Our small water pump has an open impeller, and we want its vanes closed on the inlet side. Datum: the shaft axis, with z = 0 at the free ends of the vanes and the inlet below.

Six ABS vanes stand at 60° steps on a 36 mm disc. In plan each runs through (radius, angle) 11.4, 2°; 14.2, 19°; 17.5, 31°; 17.6, 22.5°; 15.5, 13.5°; 12.4, −3.5°. Corner radii in that order are 0.5, 8, 0.4, 0.4, 9.6 and 0.5 mm. That is at the disc; at the free ends draft has taken 0.1 mm off every side. The hub between them is 8 mm across.

The pump casing's floor lies between z −4.0 and −6.5 and has a 30.6 mm inlet hole. As little water as possible should slip back through that hole past the impeller. It runs at 2,400 rpm, moves 48 L/min and takes 40 mN m, in filtered pool water up to 30 °C. 60,000 a year.

I make it in ABS like the vanes, so that ultrasonic welding joins them. Grooves 0.5 mm deep follow the vanes' free ends with 0.05 mm of play all round; they locate the shroud and give the weld its place. Between flat floors and the vanes' flat ends nothing would start the melt, and the weld would be patchy. So a pointed ridge runs along the middle of each groove's floor, 0.3 mm high, 0.6 mm wide at its foot and 5.2 mm long. The vanes bend so little that a straight ridge keeps within about 0.1 mm of the middle. It starts at a radius of 13.6 mm, clear of the eye's rounded edge, since the vanes reach on into the eye. Before welding, the vanes stand on the ridges and are still 0.2 mm deep in the grooves. Each ridge melts to 0.5 mm³, which fills the 0.4 mm³ of play round its vane and leaves a film of about 0.01 mm under it.

The disc is 36 mm across, flush with the impeller, and 1.8 mm thick. At a tip speed of 4.5 m/s the centrifugal stress is negligible, so moulding sets the thickness.

From the disc a short neck reaches down to z −5.5, which puts it 1.5 mm into the casing's hole. At 29 mm outside it leaves a gap of 0.8 mm, wide enough for a motor shaft that runs a little out of true, and much tighter than an open inlet. The eye is 26 mm wide with a rounded inner edge; it passes 0.8 L/s at 1.5 m/s. The part is injection moulded, parted at the disc's rim.

The part in FreeCAD (millimetres):

```python
"""Impeller shroud. The free ends of the vanes, z = 0 in the brief, lie at z = 149.5 here."""

import math
import FreeCAD as App
import Part
from FreeCAD import Vector

VOLUTE_Z = 143
IMPELLER_D, EYE_D, BLADES, BLADE_Z, SHROUD_T = 36, 26, 6, (150, 159), 1.8
RIDGE, RIDGE_H = ((13.6, 10), (17, 25)), 0.3  # its ends (radius, angle), clear of the eye; its height, half its width


def polar(radius, angle):
    return radius * math.cos(math.radians(angle)), radius * math.sin(math.radians(angle))


def level(z):
    return App.Placement(Vector(0, 0, z), App.Rotation())


def outline(corners, at, inset=0):
    """A face through the corners, each rounded by its radius; inset moves every side inward."""
    points = [Vector(u, v, 0) for u, v, _ in corners]
    hand = math.copysign(1, sum(a.cross(b).z for a, b in zip(points, points[1:] + points[:1])))
    bends = []
    for k, (point, (_, _, radius)) in enumerate(zip(points, corners)):
        come, go = (point - points[k - 1]).normalize(), (points[(k + 1) % len(points)] - point).normalize()
        turn = math.atan2(come.cross(go).z, come.dot(go))
        point = point + Vector(-(come + go).y, (come + go).x, 0) * (hand * inset / (1 + come.dot(go)))
        if radius:
            radius = max(radius - inset * hand * math.copysign(1, turn), 0.3)
            leg, bulge = radius * math.tan(abs(turn) / 2), radius * (1 / math.cos(turn / 2) - 1)
            bends.append([point - come * leg, point + (go - come).normalize() * bulge, point + go * leg])
        else:
            bends.append([point])
    edges = []
    for bend, following in zip(bends, bends[1:] + bends[:1]):
        if len(bend) > 1:
            edges.append(Part.Arc(*bend).toShape())
        edges.append(Part.LineSegment(bend[-1], following[0]).toShape())
    face = Part.Face(Part.Wire(edges))
    face.Placement = at
    return face


def turned(corners):
    """A section (r, z) revolved about z."""
    upright = App.Placement(Vector(0, 0, 0), App.Rotation(Vector(1, 0, 0), 90))
    return outline(corners, upright).revolve(Vector(0, 0, 0), Vector(0, 0, 1), 360)


def sharp(*points):
    return [(*p, 0) if len(p) == 2 else p for p in points]


def blade_plan(angle):
    """A vane that is swept back for clockwise running."""
    return [(*polar(r, a + angle), c) for r, a, c in ((11.4, 2, 0.5), (14.2, 19, 8), (17.5, 31, 0.4), (17.6, 22.5, 0.4), (15.5, 13.5, 9.6), (12.4, -3.5, 0.5))]


r = EYE_D / 2
top, under = BLADE_Z[0], BLADE_Z[0] - SHROUD_T
shroud = turned(sharp((r, top, 1), (IMPELLER_D / 2, top), (IMPELLER_D / 2 + 0.03, under), (r + 1.6, under), (r + 1.5, VOLUTE_Z + 1), (r - 0.1, VOLUTE_Z + 1)))
for k in range(BLADES):  # grooves that locate the vanes for welding
    groove = outline(blade_plan(360 * k / BLADES), level(BLADE_Z[0] - 0.5), 0.05).extrude(Vector(0, 0, 1))
    shroud = shroud.cut(groove)
    # a pointed ridge on the groove's floor starts the melt
    start, end = [Vector(*polar(radius, angle + 360 * k / BLADES), BLADE_Z[0] - 0.5) for radius, angle in RIDGE]
    up, along = Vector(0, 0, 1), end - start
    across = App.Placement(start, App.Rotation(up, along.cross(up), along, "ZXY"))
    ridge = outline(sharp((-0.1, -RIDGE_H - 0.1), (RIDGE_H, 0), (-0.1, RIDGE_H + 0.1)), across).extrude(along)
    shroud = shroud.fuse(ridge)

result = shroud.removeSplitter()
Part.show(result)
```
